Background: the wheels of a tracked carrier turn on sealed bearings held by an axle nut. A cap must cover the nut and keep the bearing in the wheel.

From the wheel's outer face, outward positive:
- The bearing's outer ring, 47 mm across, ends at -1.4 mm, inside a 47 mm bore.
- The nut is 32 mm across and ends at 5.6 mm. A washer tab is bent into a slot in its rim.
- The axle ends at 7 mm and stands still while the cap turns.
- The wheel face has four M4 threads, 8 mm deep, on a 55 mm circle. No screw head may stand out.
- The hull wall is 29 mm away on the inner side of the track.
- Knocks from rubble, mud, hose water.
- Make 1,440 a year; those on the outer side come off whenever a track is changed.

The cap stands where rubble strikes, so it is C45, turned from bar. It is 68 mm across and 10 mm thick, which leaves 19 mm to the hull.

On its inner side a 46.9 mm spigot, 1.4 mm long, enters the wheel's bore. It centres the cap and backs the bearing's outer ring, so no separate retaining ring is needed.

A 38 mm hollow clears the nut by 3 mm all round. It ends 8 mm out from the wheel face, 1 mm beyond the fixed axle, and leaves a 2 mm closed end. The rest of the flange stays full thickness, enough to sink four M4 heads flush. M4 x 16 screws then reach 6 mm into the wheel.

The outer rim is rounded to 1 mm. The outer face has no openings but the four screw holes, which the screws fill.

The model, in build123d:

```python
"""Wheel cap."""

import math
from collections import namedtuple
from build123d import *

def polar(origin, length, angle):
    return (origin[0] + length * math.cos(math.radians(angle)), origin[1] + length * math.sin(math.radians(angle)))


Turned = namedtuple("Turned", "outside bore start grooves edge rim", defaults=((), 0, (), 0.5, 0))
CLEAR = {3: 3.2, 4: 4.5, 5: 5.5, 6: 6.8, 8: 9.0, 10: 11.0, 12: 13.0}
SUNK_HEAD = 2.24  # ISO 10642: head diameter over thread diameter
WHEEL_IN, WHEEL_W, WHEEL_LIP, CAP_T = 42, 24, 2, 10
WHEEL_BEARING = (20, 47, 20.6)
BEARING_IN = WHEEL_IN + WHEEL_LIP
BEARING_OUT = BEARING_IN + WHEEL_BEARING[2]
WHEEL_OUT = WHEEL_IN + WHEEL_W
Lock = namedtuple("Lock", "thread pitch d nut_t washer_t keyway")  # DIN 981 nut on a DIN 5406 tab washer; keyway: width, depth
WHEEL_LOCK = Lock(20, 1.0, 32, 6, 1, (4, 2))
WHEEL_CAP_D = 68
WHEEL_CAP_PCD = 55
CAP_SCREWS = 4


def cap_blank(d, bearing, lock):
    """The spigot backs the bearing's outer ring, and the hollow takes the axle nut."""
    return Turned([(bearing[1] - 0.1, 0), (d, CAP_T)], [(lock.d + 6, CAP_T - 2)], BEARING_OUT - WHEEL_OUT, rim=1)


WHEEL_CAP = cap_blank(WHEEL_CAP_D, WHEEL_BEARING, WHEEL_LOCK)


def lathe_corners(blank):
    """The half section of a turned piece, counterclockwise, as (radius, z, size of the corner's chamfer or rim radius)."""
    def side(steps):
        starts = [blank.start] + [z for _, z in steps]
        return [point for (d, z), start in zip(steps, starts) for point in ((d / 2, start), (d / 2, z))]

    end = blank.outside[-1][1]
    through = blank.bore and blank.bore[-1][1] == end
    points = side(blank.outside) + side(blank.bore if through else [*blank.bore, (0, end)])[::-1]
    largest, corners = max(r for r, _ in points), []
    for a, b, c in zip(points[-1:] + points, points, points[1:] + points[:1]):
        convex = b[0] > 0 and (b[0] - a[0]) * (c[1] - b[1]) > (b[1] - a[1]) * (c[0] - b[0])
        room = min(math.dist(a, b), math.dist(b, c)) > 2 * blank.edge
        corners.append((*b, (blank.rim if blank.rim and b[0] == largest else blank.edge) if convex and room else 0))
    return corners


def half_section(blank):
    with BuildSketch() as sketch:
        Polygon(*[corner[:2] for corner in lathe_corners(blank)], align=None)
        for r, z, size in (corner for corner in lathe_corners(blank) if corner[2]):
            (fillet if size == blank.rim else chamfer)(sketch.vertices().sort_by_distance((r, z, 0))[0], size)
        for d, start, end in blank.grooves:
            mouth = groove_mouth(blank, d, (start + end) / 2)
            with Locations(((d + mouth) / 4, (start + end) / 2)):
                Rectangle(abs(d - mouth) / 2, end - start, mode=Mode.SUBTRACT)
    return Plane.XZ * sketch.sketch


def groove_mouth(blank, d, z):
    """The diameter of the face, outside or in the bore, from which a groove is cut."""
    faces = [next(size for size, end in steps if end > z) for steps in (blank.outside, blank.bore) if steps]
    return min(faces, key=lambda size: abs(size - d))


def circle_of(pcd, count, start=0):
    return [polar((0, 0), pcd / 2, start + 360 * k / count) for k in range(count)]


def at_height(points, z):
    return [(x, y, z) for x, y in points]


blank = WHEEL_CAP
pcd = WHEEL_CAP_PCD
size = 4

with BuildPart() as cap:
    revolve(half_section(blank), Axis.Z)
    with Locations(*at_height(circle_of(pcd, CAP_SCREWS, 45), blank.outside[-1][1])):
        CounterSinkHole(CLEAR[size] / 2, SUNK_HEAD * size / 2, counter_sink_angle=90)

result = cap.part
```
